Four of these columns hold the two levels of a laboratory tube rack apart. Users push the rack together and pull it apart by hand.

Measured outward from the mouth of each socket:
- The two socket mouths face each other, 32.5 mm apart. Each is the end of a collar 9.8 mm across.
- Bore 7.4 mm at the mouth, with a 0.2 mm lead-in, narrowing 1° a side for 8.9 mm, then a 6.1 mm throat.
- The lower throat ends at a square ledge at 10.3 mm; the upper one in a 45° countersink, 7 mm across at 10.6 mm, in the floor of a recess 8 mm across.
- The upper plate's face lies at 12.2 mm, the bench under the lower socket at 18.3 mm.

Needs:
- Push in with less than 50 N, hold 20 N, and let go of the upper plate when a thumb pushes the post down.
- Carry 100 N down and 7.5 N sideways.
- Keep its hold after 121 °C steam; resist ethanol and bleach; let the sockets drain.
- 200,000 a year.

A press fit would relax in the steam, so the post latches with barbs that rest unbent. PP bears the heat and liquids and makes its own spring.

Both ends are alike, so it fits either way up. Two slits leave a stiff blade between two fingers with barbs 7 mm across. In the throat each finger bends 0.54 mm at its edges, at most 1.5 × 1.9 × 0.54 / 6.85² = 3.3% strain. The crest sits 10.75 mm from the shoulder, just past both catches. The tip ends at 13.6 mm, 1.4 mm proud of the upper plate for a thumb.

The 9 mm shoulder stops the stroke, and a tapered spigot with 0.04 mm of play takes side load. Notches under the shoulder let water out.

It is injection moulded, parted along its axis, so barbs and slits need no slides. The body is a cross of 2 mm ribs with round webs, which avoids the sink of a solid rod.

CAD program (build123d, mm):

```python
"""Post. Along z, about its middle, both ends alike. Each tip is one cone, slit into a blade and two barbed fingers."""

from math import radians, tan
from build123d import *

WALL = 2.2
ROOT_R = 0.5
DRAFT = 1
RIB_DRAFT = 0.5
RECESS_DEPTH = 1.6
TOP_COLLAR_H = 10
BORE_D = 7.4
THROAT_L, THROAT_LEAD = 1.4, 0.3  # the step into it is steep, so that a plate put on upside down is held too
BARB_ROOM = 0.15  # past the upper barbs with the shoulder home, a little more in the base: the fingers spring right back
POST_D = 9
POST_L = 32.5
RIB_T, WEB_T, WEB_PITCH, POCKET_R = 2, 1.2, 15, 0.6
TIP_D, HEAD_H = 4.4, 3  # the tip stands proud of the plate: a thumb on it pushes the post out
SPIGOT_D = BORE_D - 0.04  # snug in the bore's taper, but the shoulder lands before it wedges
NECK_D, RELIEF = 6, 0.3  # in the throat and before it
BARB_D, BARB_LAND, BARB_BACK = 7, 0.3, 65
FINGER_L, FINGER_W = 6.7, 3.6  # its length is that from the root to the ledge
BLADE_T, SLIT_W = 1.4, 1  # the slits run out through the flat of the tip
VENT_H = 0.6  # notches in the shoulder let the socket drain
SLOPE = tan(radians(DRAFT))
SOCKET_L = TOP_COLLAR_H + WALL - RECESS_DEPTH  # from a collar's end to the ledge behind the throat
BORE_L = SOCKET_L - THROAT_L - THROAT_LEAD
LEDGE_Z = POST_L / 2 + SOCKET_L  # from the post's middle

shoulder, crest, end = POST_L / 2, LEDGE_Z + BARB_ROOM, LEDGE_Z + HEAD_H
under_barb = crest - (BARB_D - NECK_D) / 2 / tan(radians(BARB_BACK))
bays = [((WEB_T - WEB_PITCH) / 2, (WEB_PITCH - WEB_T) / 2, RIB_T), ((WEB_PITCH + WEB_T) / 2, shoulder - VENT_H - WEB_T, RIB_T),
        (shoulder - VENT_H, end + HEAD_H, FINGER_W)]
with BuildPart() as pockets:  # they leave a cross of ribs and the round webs
    for low, high, floor in bays:
        depth = (POST_D - floor) / 2
        with BuildSketch(Plane.XZ.offset(POST_D / 2)):
            with Locations((RIB_T / 2 - depth * SLOPE, low)):
                RectangleRounded(POST_D, high - low, POCKET_R, align=Align.MIN)
        extrude(amount=-depth, taper=DRAFT)
    fillet(pockets.edges().group_by(Axis.Y)[-1], ROOT_R)
    with BuildSketch(Plane.XZ):  # slits free the fingers
        with Locations(((BLADE_T + SLIT_W) / 2, end)):
            SlotOverall(2 * (FINGER_L + HEAD_H), SLIT_W, rotation=90)
    extrude(amount=POST_D / 2, taper=-RIB_DRAFT)
    mirror(about=Plane.YZ)
    mirror(about=Plane.XZ)
with BuildPart() as post:
    with BuildSketch(Plane.XZ):  # body, shoulder, spigot, neck, barb and lead-in
        Polygon((0, 0), (POST_D / 2, 0), (POST_D / 2, shoulder), (SPIGOT_D / 2, shoulder),
                (SPIGOT_D / 2 - (BORE_L - RELIEF) * SLOPE, shoulder + BORE_L - RELIEF), (NECK_D / 2, LEDGE_Z - THROAT_L - RELIEF),
                (NECK_D / 2, under_barb), (BARB_D / 2, crest), (BARB_D / 2, crest + BARB_LAND), (TIP_D / 2, end), (0, end), align=None)
    revolve(axis=Axis.Z)
    add(pockets.part, mode=Mode.SUBTRACT)
    with BuildSketch(Plane.XY.offset(under_barb)):  # the blade has no barb
        Rectangle(BLADE_T + SLIT_W, POST_D)
        Circle(NECK_D / 2, mode=Mode.SUBTRACT)
    extrude(amount=end - under_barb, mode=Mode.SUBTRACT)
    mirror(about=Plane.XY)

result = post.part
```
